- Closes a clear water bath, keeps three beakers in place and carries a heater unit.
- Datum: the middle of the bath; x to the right, y to the rear, in mm.
- Walls: acrylic, with an opening of 526 by 150 between them. The top must end flush with their upper edges.
- Beakers: 110 across at this level, at x -190, -50 and 90, y 0. They stand on supports below, and lift out upwards.
- Heater unit: 0.8 kg. Its plate, 78 by 112, rests on the top, centred at x 208, y -15. The parts below it fill x 176 to 242 and y -44 to 24.5, and must lift out.
- Thermometers up to 7 mm thick must reach the water beside every beaker.
- Water at up to 45 °C below, with vapour; the tubes should stay visible.
- 300 a year.

It joins acrylic walls and must be seen through, so I use the same material: 6 mm cast sheet, routed in one go and solvent bonded between the walls. At 526 by 150 mm it fits inside them and holds them straight.

The beaker holes are 113 mm. The 1.5 mm of play all round lets a wet beaker out by hand, yet keeps it from tipping. Strips of 27 mm remain between the holes, and 18.5 mm at front and rear.

The heater's opening is 70 by 73 mm, centred at x 208, y -9.5. It clears the hanging parts by 1 mm at the tightest side, and the plate still laps 4 mm onto the sheet at left and right. Its corners have a 6 mm radius, which suits the router.

Ten holes of 8 mm, in two rows 120 mm apart, take thermometers beside each beaker and vent the space above the water. None lies under the heater's plate.

The model, in FreeCAD:

```python
"""Bath top."""

import FreeCAD as App
import Part
from FreeCAD import Vector

BATH_L = 538
BATH_W = 162
BATH_T = 6
BATH_Y = -68  # middle of the bath, counted like UNIT_Y from the middle of the tester's base; in this model it lies at y 0
STATION_FIRST, STATION_PITCH = -190, 140
STATIONS = [STATION_FIRST + k * STATION_PITCH for k in range(3)]
PORT_D, PORT_Y, PORTS_X = 8, 60, (-252, STATIONS[0] + STATION_PITCH / 2, STATIONS[1] + STATION_PITCH / 2, STATIONS[2] + STATION_PITCH / 2, 252)
BEAKER_HOLE = 113
UNIT_X, UNIT_Y = 208, -83
OPENING_W, OPENING_L, OPENING_Y, OPENING_R = 70, 73, 5.5, 6  # in the bath's top

length, width = BATH_L - 2 * BATH_T, BATH_W - 2 * BATH_T
top = Part.makeBox(length, width, BATH_T, Vector(-length / 2, -width / 2, 0))

cuts = [Part.makeCylinder(BEAKER_HOLE / 2, BATH_T, Vector(x, 0, 0)) for x in STATIONS]
cuts += [Part.makeCylinder(PORT_D / 2, BATH_T, Vector(x, s * PORT_Y, 0)) for x in PORTS_X for s in (-1, 1)]  # vents and thermometer ports

opening = Part.makeBox(
    OPENING_W, OPENING_L, BATH_T,
    Vector(UNIT_X - OPENING_W / 2, UNIT_Y + OPENING_Y - BATH_Y - OPENING_L / 2, 0),
)
corners = [e for e in opening.Edges if e.BoundBox.ZLength > BATH_T / 2]
cuts.append(opening.makeFillet(OPENING_R, corners))

result = top.cut(cuts)
Part.show(result)
```
